An encoder rides on a motor's shaft on its own bearings. Something must keep its body from turning, yet let it follow the shaft: about 0.05 mm sideways in any direction and 0.1 mm along the axis as the motor warms up.

All connections lie in one plane, measured from the shaft's axis. The motor's housing has two M3 threads at (±31.5, 0), on pads 7 wide that stand 1 mm above the surface around them. The encoder's body has two M3 threads at (0, ±19), facing the other way. A hub 27 across passes through the middle into a well in the housing, 48 across and 9 deep from the pads' plane, which also has room for the screw heads at (0, ±19). The housing's wall begins at radius 37. Any slack in the turning direction appears as position error; the steady torque is only bearing drag. Sideways force on the encoder's bearings should stay under 10 N. The motor turns endlessly, both ways. 12,000 a year.

Hinges or pins would have play, so I use one flat spring, blanked from 0.3 mm hard 301 strip.

The two feet hang on legs that run along x, and the two ears on legs that run along y. Each leg is 1 mm wide and about 11 mm long. A push along y bends the feet's legs and a push along x bends the ears' legs. Four legs at 12EI/L³ give roughly 150 N/mm, so 0.05 mm costs about 7.5 N. Along the axis the legs bend across their 0.3 mm thickness and are far softer.

Turning is different. At the feet it pulls along x and at the ears along y, straight down the legs, where they are stiff.

The pads round the 3.2 holes are 7.5 wide, and all corners are rounded by 0.6 to keep cracks from starting. The large middle window clears the hub.

The model, in CadQuery:

```python
"""Tether."""

import math
import cadquery as cq


def polar(radius, angle):
    return radius * math.cos(math.radians(angle)), radius * math.sin(math.radians(angle))


def pattern(radius, count, start=0):
    return [polar(radius, start + 360 * k / count) for k in range(count)]


def corners(pitch):
    return [(x * pitch / 2, y * pitch / 2) for x, y in ((1, 1), (-1, 1), (-1, -1), (1, -1))]


TETHER_SCREWS = pattern(31.5, 2)
TETHER_T, TETHER_PAD, TETHER_FILLET, TETHER_HOLE = 0.3, 7.5, 0.6, 3.2
LEG_WIDTH, LEG_REACH, LEG_SLOT, TETHER_SHOULDER, TETHER_TOP = 1, 15, 1.5, 21, 32
FEET = pattern(19, 2, 90)


def tether_outlines():
    """The blank, then the middle window, the two windows round the feet and the two slots behind the ears."""
    half, ear, foot = TETHER_PAD / 2, TETHER_SCREWS[0][0], FEET[0][1]
    side, leg = ear - half + LEG_WIDTH, foot - half + LEG_WIDTH
    quarter = [(ear + half, half), (side, half), (side, TETHER_SHOULDER), (LEG_REACH, TETHER_TOP)]
    blank = [*quarter, *[(-x, y) for x, y in quarter[::-1]]]
    window = [(LEG_REACH, foot - half), (-LEG_REACH, foot - half)]
    hook = [(half, foot + half), (half, leg), (LEG_REACH, leg), (LEG_REACH, foot + half + LEG_SLOT)]
    hook += [(-x, y) for x, y in hook[::-1]]
    slot = [(ear - half - LEG_SLOT / 2 + x * LEG_SLOT / 2, y * LEG_REACH) for x, y in corners(2)]
    blank2, window2, hook2, slot2 = [[(-x, -y) for x, y in line] for line in (blank, window, hook, slot)]
    return [blank + blank2, window + window2, hook, hook2, slot, slot2]


def make_tether():
    """A slotted spring: the feet hang on legs along x and the ears on legs along y. It gives sideways at 150 N/mm and along the shaft, and is stiff against turning."""
    blank = cq.Workplane("XY")
    for outline in tether_outlines():
        blank = blank.polyline(outline).close()
    return (
        blank.extrude(TETHER_T)
        .edges("|Z")
        .fillet(TETHER_FILLET)
        .faces(">Z")
        .workplane(origin=(0, 0, 0))
        .pushPoints(FEET + TETHER_SCREWS)
        .hole(TETHER_HOLE)
    )


result = make_tether()
```
